Under a drone's battery floor a standard servo works the parcel latch, and it needs a holder. The servo's case is 40.4 x 20 mm, lying on its long side with the output shaft level and facing the nose; its ears have four holes at 49.5 x 10 mm for 2.9 mm tapping screws. Its lead, four wires of about 1.6 mm one above the other, leaves the end of the case next to the shaft, at mid-height and 22 mm behind the face on which the ears seat. The middle of the case is 10.5 mm below the floor's underside. The floor has two holes for M3 countersunk screws, 52 mm apart, centred on the case and 15 mm behind the face on which the ears seat. The parcel leaves 30 mm of height below the floor. The servo can stall at 3.2 N m, when its arm pulls on a level link 11.5 mm below the shaft and 20 mm in front of the ears' seat. It must go in from the front. It is one per aircraft, so 30 a year.

The servo has to go in from the front and its ears take the torque, so the holder is a frame round the case, open at the top where the floor closes it. The opening leaves 0.25 mm at each side and underneath. That is too little for the lead, which is 1.6 mm thick and has to pass between case and frame: with the plain opening, the servo couldn't go in from the front. So the side next to the shaft has a notch at mid-height, 7 mm high for the 6.4 mm of the four wires, 3 mm deep from the opening and right through the frame from front to back. Its corners are rounded to 2 mm, which leaves 1.7 mm of plastic to the screws' pilots; square ones would leave 0.8.

At stall the torque puts 3.2 N m / 49.5 mm = 65 N on each ear, and the link adds a side pull of 3.2 N m / 11.5 mm = 280 N. Each side of the frame is 10.5 mm wide (7.5 at the notch) and 9 mm deep, enough for the full length of the tapping screws in 2.3 mm pilots. A 3.25 mm strap underneath joins the two sides. The whole is 24 mm high, inside the 30 mm allowed.

At the top, 6 mm feet run back to the floor's screws. The link pulls 22 mm below the floor and 35 mm in front of these screws, so at stall one foot takes 280 N x 22 / 52 = 118 N downward, 280 N x 35 / 52 = 188 N along its length and half the pull, 140 N, sideways. With the screw 6 mm behind the frame, that would make 25 + 4 + 11 = 40 MPa at the root of a foot 4 mm thick; sintered PA12 holds roughly 45, too little to spare at a sharp corner. At 6 mm it is 11 + 3 + 8 = 22 MPa. The feet's screws are 16 mm long, to reach right through their nuts. Nuts sit under the feet, so no thread in the plastic carries the bracket.

A mould makes no sense for 30, and the sintered piece needs no machining.

The model, in build123d:

```python
"""Servo bracket. The origin is on the output shaft's axis, in the face on which the ears seat; y points to the nose and z up to the floor."""

from build123d import *

CLEAR = {2.5: 2.7, 3: 3.4, 4: 4.5, 5: 5.3}  # clearance holes
PILOT = 2.3  # hole for a 2.9 tapping screw
FLOOR_Z = 277
SERVO = (40.4, 20, 36.7)
SERVO_AXIS = 10.1
SERVO_MID = SERVO_AXIS - SERVO[0] / 2
SERVO_HOLES = [(SERVO_MID + x, y) for x in (-24.75, 24.75) for y in (-5, 5)]
SERVO_Z = FLOOR_Z - SERVO[1] / 2 - 0.5
SERVO_FEET, SERVO_FOOT_T = [(SERVO_MID + x, -15) for x in (-26, 26)], 6
LEAD_NOTCH = (3, 7, 2)  # depth from the opening, height, corner radius
CUT = Mode.SUBTRACT


def rod(d, start, end, mode=Mode.ADD):
    """A round boss, or with CUT a hole, between two points."""
    way = Vector(end) - Vector(start)
    add(Solid.make_cylinder(d / 2, way.length, Plane(start, z_dir=way)), mode=mode)


def block(xs, ys, zs, mode=Mode.ADD):
    """A square pad, or with CUT a pocket, between limits."""
    add(Solid.make_box(xs[1] - xs[0], ys[1] - ys[0], zs[1] - zs[0], Plane((xs[0], ys[0], zs[0]))), mode=mode)


top = FLOOR_Z - SERVO_Z
with BuildPart() as bracket:
    with Locations((SERVO_MID, 0)):
        block((-31, 31), (-9, 0), (-top - 3, top))
        block((-31, 31), (-20, 0), (top - SERVO_FOOT_T, top))
        block((-SERVO[0] / 2 - 0.25, SERVO[0] / 2 + 0.25), (-20, 0), (-SERVO[1] / 2 - 0.25, top), CUT)  # standard 40 x 20 servo
    # The servo's lead passes here as the case goes in from the front
    with BuildSketch(Plane.XZ):
        with Locations((SERVO_AXIS + 0.25, 0)):
            RectangleRounded(2 * LEAD_NOTCH[0], *LEAD_NOTCH[1:])
    extrude(amount=9, mode=CUT)
    for x, z in SERVO_HOLES:
        rod(PILOT, (x, 0, z), (x, -9, z), CUT)
    with Locations(*SERVO_FEET):
        rod(CLEAR[3], (0, 0, 0), (0, 0, top), CUT)

result = bracket.part
```
